Under a wooden board hang a row of fans and, below them, a horn. Three distance pieces keep the horn clear of the fans.

- Distance from the board's underside to the horn's mounting shelf: 38 mm.
- Each piece sits round a 4.2 mm tapping screw, driven from below through the shelf into the wood.
- Fans: 40 mm square, 20 mm high. The nearest fan's side is 8 mm from a screw's axis.
- Load: a string pulls the horn sideways with 25 N, 108 mm below the board. The screws stand 60 mm apart in that direction.
- The horn must not buzz or shift while it sounds.
- Three are needed each year.

Buzz comes from a joint that opens, so the end faces have to stay pressed together. Each piece carries a third of the 25 N across its 38 mm length: 8.3 x 19 = 158 N mm at its ends. With an 8 mm outside diameter and a 4.5 mm bore, about 125 N of screw tension holds that. The tilting moment, 25 x 108 / 60, adds at most 45 N on one screw. A 4.2 mm screw in hardwood gives more than the sum.

The 8 mm diameter also leaves 4 mm to the nearest fan, so no fan frame can touch and rattle.

I turn the sleeves from 304 bar, face them to 38 mm, chamfer them 0.3 mm and drill them from both ends. Steel keeps its length under the screw, where a plastic sleeve would creep and let the joint slacken.

The model, in OpenSCAD:

```openscad
// Horn spacer.

$fn = 96;
eps = 0.01;

CLEAR_M4 = 4.5;  // clearance hole for an M4 thread
FINE_EDGE = 0.3;
BEAM_TOP = 447;
FLANGE_T = 6;
PLANK_Z = BEAM_TOP + FLANGE_T;
FRONT_HORN = [0, -196, 345];
FRONT_TOP = 70;
HANGER_D = 8;
HANGER_L = PLANK_Z - FRONT_HORN[2] - FRONT_TOP;
d = HANGER_D;
bore = CLEAR_M4;
length = HANGER_L;
edge = FINE_EDGE;

module chamfered_rod(d, length, edge) {
    rotate_extrude()
        polygon([
            [0, 0],
            [d / 2 - edge, 0],
            [d / 2, edge],
            [d / 2, length - edge],
            [d / 2 - edge, length],
            [0, length]
        ]);
}

difference() {
    chamfered_rod(d, length, edge);
    translate([0, 0, -eps])
        cylinder(d = bore, h = length + 2 * eps);
}
```
